Two of these close the ends of a flail mower's hood and carry its rotor: 400 a year, and one pattern should serve both ends. Coordinates are forward and up from the rotor's axis.

- Bearing: four M12 on a 92 mm square. The finished rotor comes up from below; its neck is 38 mm. An inner cover, to 62 mm each side and 152 down, shuts what opening is left behind it.
- Hood, welded to the inner face: corners at radius 228, every 30 degrees from 21 to 171; a shelf at height 82 forward to 258; a rear skirt down to -50.
- Skid, M12: (191, -3), (108, -93), (-126, -99).
- Visor, M10: (243, 64).
- Belt guard, right end only, M10: (34, 144), (-129, -34), (-43, 119), (-111, 60).

Blade tips run at radius 171; the ground is 190 down at the lowest cut. Loads: 1.2 kN at the bearing, 1.5 kN at the skid. Stones strike inside.

The rotor can't be threaded in sideways, so the plate has a 40 mm slot from the axis straight down and out of its edge. It passes the 38 mm neck with 1 mm each side, and the bearing's flange then bridges it. The inner cover ends 152 mm down, so the slot's last 15 mm or so stay open, just above the gap to the ground.

I take 5 mm S235. One M12 bolt with all 1.5 kN presses its hole with 1,500 / (12 × 5) = 25 MPa, so the thickness serves against stones and for welding.

The upper edge is an arc of radius 236. It stands 8 mm beyond the hood's corners and gives the weld a ledge. In front the edge follows the shelf to 258. Below, it curves down to about 168 mm, which covers nearly all of the blades' circle and keeps some 20 mm off the ground.

All holes are cut in every plate, so one pattern fits both ends. On the left there is no guard to fill its four holes, and stones of up to 11 mm could fly out through them. So I shut each one there with an M10 × 20 bolt, its head inside as on the right, and a lock nut; past 5 mm of plate and 11.4 mm of nut, 3.6 mm of thread stands out. Four of each go on the mower's parts list, and it mustn't run without them. Flat laser cutting suffices.

The part in CadQuery (millimetres):

```python
"""End plate."""

from math import acos, atan2, cos, degrees, hypot, radians, sin, sqrt, tan
import cadquery as cq

CLEAR = {3: 3.4, 4: 4.5, 5: 5.5, 6: 6.6, 8: 9, 10: 11, 12: 13.5, 14: 16, 16: 17.5, 20: 20.5}
BELT_CENTRES = 383
GUARD_ANGLE = 49
END_T = 5
END_R = 236
ROTOR_SLOT = 40
SQUARE_PITCH = 92
HOOD_R = 228
HOOD_START = 21
SHELF_X = 258
SKID_CENTRE = (-25, 112)
SKID_R = 300
SKID_T = 6
SKID_START = -15
SKID_ARC = 84
SKID_FLAT, SKID_KINK, KINK_R = 12, 20, 40
TAB_W = 32
TAB_L = 49
TAB_ANGLES = (-28, -57)
TAIL_TAB = 62
VISOR_BOLT = (243, 64)
GUARD_TABS = [(137, 120), (296, 120), (324, -120)]
BACK_BOLTS = [*GUARD_TABS[1:], (265, 45), (265, -45)]


def polar(r, angle, centre=(0, 0)):
    return centre[0] + r * cos(radians(angle)), centre[1] + r * sin(radians(angle))


def heading(a, b):
    return degrees(atan2(b[1] - a[1], b[0] - a[0]))


def turn_at(a, b, c):
    """How far the way a, b, c turns left at b."""
    return (heading(b, c) - heading(a, b) + 180) % 360 - 180


def outline(*corners):
    """A closed wire through corners (x, y) or (x, y, radius), the first one sharp."""
    wire = cq.Workplane("XY").moveTo(*corners[0])
    for a, b, c in zip(corners, corners[1:], corners[2:] + corners[:1]):
        r, turn = (b[2] if len(b) > 2 else 0), turn_at(a, b, c)
        back = r * tan(radians(abs(turn) / 2))
        wire = wire.lineTo(*polar(-back, heading(a, b), b))
        if r:
            middle = polar(hypot(back, r) - r, heading(a, b) + turn / 2 + (90 if turn > 0 else -90), b)
            wire = wire.threePointArc(middle, polar(back, heading(b, c), b))
    return wire.close()


SHELF_Z = polar(HOOD_R, HOOD_START)[1]
TAIL_WAY = SKID_START - SKID_ARC - 90 - SKID_KINK


def on_head(p):
    """A point of the guard's plane in the head's."""
    return polar(p[1], 90 - GUARD_ANGLE, polar(p[0] - BELT_CENTRES, -GUARD_ANGLE))


def tail_start():
    """The point of the skid's middle line where its kink ends and its tail starts."""
    r, end = SKID_R - SKID_T / 2, SKID_START - SKID_ARC
    centre = polar(-KINK_R, end, polar(SKID_FLAT, end - 90, polar(r, end, SKID_CENTRE)))
    return polar(KINK_R, end - SKID_KINK, centre)


TAB_R = sqrt((SKID_R - SKID_T) ** 2 - (TAB_W / 2) ** 2) - TAB_L
SKID_TABS = [*(polar(TAB_R, a, SKID_CENTRE) for a in TAB_ANGLES),
             polar(TAB_L + SKID_T / 2, TAIL_WAY - 90, polar(TAIL_TAB, TAIL_WAY, tail_start()))]

nose = degrees(acos(SHELF_Z / END_R))
head = (
    cq.Workplane("XY")
    .moveTo(*polar(END_R, 90 - nose))
    .threePointArc((0, END_R), polar(END_R, 194))
    .lineTo(0, 0)
    .close()
    .extrude(END_T)
)
foot = outline(
    polar(END_R, 194), (2, -188, 130), (150, -100, 300), (241, 30, 60), (SHELF_X, 50, 8), (SHELF_X, SHELF_Z), (0, SHELF_Z)
).extrude(END_T)

slot = (
    cq.Workplane("XY")
    .pushPoints([(0, -END_R / 2)])
    .slot2D(END_R + ROTOR_SLOT, ROTOR_SLOT, 90)
    .extrude(END_T)
)
square_holes = (
    cq.Workplane("XY")
    .rarray(SQUARE_PITCH, SQUARE_PITCH, 2, 2)
    .circle(CLEAR[12] / 2)
    .extrude(END_T)
)
skid_holes = cq.Workplane("XY").pushPoints(SKID_TABS).circle(CLEAR[12] / 2).extrude(END_T)
# on the left end, M10 x 20 bolts and lock nuts shut the guard's four
guard_holes = (
    cq.Workplane("XY")
    .pushPoints([VISOR_BOLT, *map(on_head, BACK_BOLTS)])
    .circle(CLEAR[10] / 2)
    .extrude(END_T)
)

result = head.union(foot).cut(slot).cut(square_holes).cut(skid_holes).cut(guard_holes)
```
